An outdoor control box closes with a flat 2 mm lid of 312 x 382 mm over a flat rim of the same outline, whose opening is 276 x 346 mm, and the joint must keep out rain and be opened for service. Sixteen round stops, 7.1 mm across, rise 2 mm from the rim and set the gap under the lid; from the centre they stand at x ±149 with y ±50 and ±150, and at y ±184 with x ±42 and ±126. M4 screws pull the lid down onto these stops, and 100 boxes are built a year.

The lid is thin and its screws are up to 100 mm apart, so a hard gasket would bow it between them. Soft foam seals with little force. It must be closed-cell, such as EPDM sponge, because open-cell foam squeezed by only a third lets water soak through.

I make it 3 mm thick. The stops hold the lid at 2 mm, so the foam is always squeezed by a third, however hard the screws are tightened, and it is not crushed each time the box is closed.

It is one closed frame with no joints, cut on a steel-rule die. The die makes the outline, the opening and all sixteen holes in one stroke, so the holes always match. The holes are 7.5 mm, which clears the stops by 0.2 mm a side and keeps the foam from riding up on them.

Between each hole and the opening, 7.2 mm of foam stays unbroken. Water that comes down a screw therefore still has the seal ahead of it.

The model, in build123d:

```python
"""Lid gasket. The lid squeezes it by a third, and then stands on the stops that pass through it."""

from build123d import *

UP = (0, 0, 1)
BOX_X = (440, 720)
BOX_W = 350
BOX_T = 2
BOX_RIM = 16
LID_FOAM = 3
BOX_L = BOX_X[1] - BOX_X[0]


def corners(x, y):
    return [(-x, -y), (x, -y), (x, y), (-x, y)]


LID_SCREWS = [p for y in (50, 150) for p in corners(BOX_L / 2 + 9, y)] + [p for x in (42, 126) for p in corners(x, BOX_W / 2 + 9)]
CUT = Mode.SUBTRACT


def outline(points, plane=Plane.XY):
    """A closed sketch; a third number rounds that corner."""
    with BuildSketch(plane) as sketch:
        with BuildLine():
            Polyline(*[p[:2] for p in points], close=True)
        make_face()
        for x, y, r in (p for p in points if len(p) == 3):
            fillet(sketch.vertices().sort_by_distance((x, y, 0))[0], r)
    return sketch.sketch


def rounds(d, z0, z1, at=((0, 0),), plane=Plane.XY, mode=Mode.ADD, taper=0):
    """Round bosses from z0 to z1 above the plane."""
    with BuildSketch(plane.offset(z0)) as sketch:
        with Locations(*at):
            Circle(d / 2)
    extrude(sketch.sketch, amount=z1 - z0, taper=taper, mode=mode)


def holes(d, z0, z1, at=((0, 0),), plane=Plane.XY):
    rounds(d, z0, z1, at, plane, CUT)


def block(x, y, z, r=0, mode=Mode.ADD):
    """A block between pairs of coordinates (one number: that wide about the middle), its upright edges rounded by r."""
    (x0, x1), (y0, y1), (z0, z1) = [v if isinstance(v, tuple) else (-v / 2, v / 2) for v in (x, y, z)]
    plan = [(*p, r) if r else p for p in ((x0, y0), (x1, y0), (x1, y1), (x0, y1))]
    extrude(outline(plan, Plane.XY.offset(z0)), amount=z1 - z0, dir=UP, mode=mode)


with BuildPart() as part:
    block(BOX_L + 2 * BOX_RIM, BOX_W + 2 * BOX_RIM, (0, LID_FOAM), BOX_RIM)
    block(BOX_L - 2 * BOX_T, BOX_W - 2 * BOX_T, (0, LID_FOAM), 4, CUT)
    holes(7.5, 0, LID_FOAM, LID_SCREWS)

result = part.part
```
